At each wrist joint of a robot, a link's neck turns in front of a fixed aluminium housing. Something has to slide in the gap between them and keep dust out.

- Gap: 1.2 mm, from the neck's end face to the housing's front face.
- A lip on the neck, Ø69.2, passes through the gap into the housing's mouth, whose chamfered edge ends at Ø71.
- The housing is Ø79.6 outside.
- A rubber band on the neck, Ø74 inside and Ø76 outside, pushes towards the housing. It is made to bear on a surface 0.4 mm in front of the neck's face. The sliding piece shouldn't show beyond the band.
- Speed 30 rpm, either way, with no lubrication.
- It carries no load but the band's light push.
- 900 a year; replaced whenever the joint is opened.

Rubber would drag on the housing, so a slippery washer goes between. Acetal slides dry on metal, and at 30 rpm the rubbing speed is only π × 0.076 × 0.5 = 0.12 m/s.

The band bears 0.4 mm in front of the neck, which leaves 1.2 − 0.4 = 0.8 mm: the ring's thickness, and a flat sheet. Laser cutting needs no tool for such a plain shape.

The bore is Ø69.7, 0.25 mm a side over the neck's lip, so the ring is centred but can't bind. The outside is Ø76, flush with the band. From the mouth's chamfer at Ø71 out to Ø76, 2.5 mm of width seals on the housing, and the band pushes on the outer 1 mm of that. Nothing fastens the ring; it is trapped in the gap.

The part in CadQuery (millimetres):

```python
"""Small wear ring."""

import cadquery as cq

WEAR_RING, WEAR_PLAY = 0.8, 0.25

gear_r = 35
rim_of_flange = gear_r - 0.4  # a neck reaches into the housing's mouth as far as this rim, which keeps its screws over two diameters from its end


def flat_ring(inner, outer, low, high):
    return cq.Workplane("XY", origin=(0, 0, low)).circle(outer).circle(inner).extrude(high - low)


result = flat_ring(rim_of_flange + WEAR_PLAY, gear_r + 3, 0, WEAR_RING)
```
